A service window in the underside of a robot's forearm, used to reach a chain's turnbuckle, must be shut against rain and dirt. The window is 80 x 36 mm with 12 mm corners, in an aluminium box section with a 4 mm wall. The flat face round it is 44 mm wide. From the window's centre, M4 threads lie 47 mm along and 15 mm across, in all four corners, and a cable clip starts 59 mm along. Its 6.5 mm cable runs back toward the window, over one of those threads. The lid comes off whenever the chain is tightened and bears no load. Ten are needed a year.

The lid is a flat plate, cut by laser from 2 mm 5052 sheet; there is nothing to form. Two millimetres stay flat between screws 94 mm apart, and the sheet doesn't rust where its paint gets scratched by repeated removal.

Across, it takes the whole 44 mm of flat face, which gives a 4 mm land for sealant along each side of the window. A wider lid would overhang the tube's rounded edges. Along the arm it is 108 mm long, so the screws sit outside the opening with 7 mm of sheet beyond them, and 5 mm remain to the clip. The clip's cable covers one screw, so the clip is undone and the cable swung aside before the lid comes off. The holes are 4.5 mm, and the corners have a 5 mm radius.

The model, in CadQuery:

```python
"""Forearm window lid."""

import cadquery as cq

WINDOWS, WINDOW_L, WINDOW_LAND, WINDOW_LID_T = {"Lower": (300, 48), "Forearm": (195, 36)}, 80, 4, 2  # under the turnbuckles: along the link, and width
CLEAR = {3: 3.4, 4: 4.5, 5: 5.5, 6: 6.6, 8: 9, 10: 11, 12: 13}


def corners(w, h, centre=(0, 0)):
    return [(centre[0] + a * w / 2, centre[1] + b * h / 2) for a in (1, -1) for b in (1, -1)]


def window_screws(link):
    return corners(WINDOW_L + 14, WINDOWS[link][1] - 6)


link = "Forearm"

lid = (
    cq.Workplane("XY")
    .rect(WINDOW_L + 28, WINDOWS[link][1] + 2 * WINDOW_LAND)
    .extrude(WINDOW_LID_T)
    .edges("|Z")
    .fillet(5)
    .faces(">Z")
    .workplane(origin=(0, 0, WINDOW_LID_T))
    .pushPoints(window_screws(link))
    .hole(CLEAR[4])
)

result = lid
```
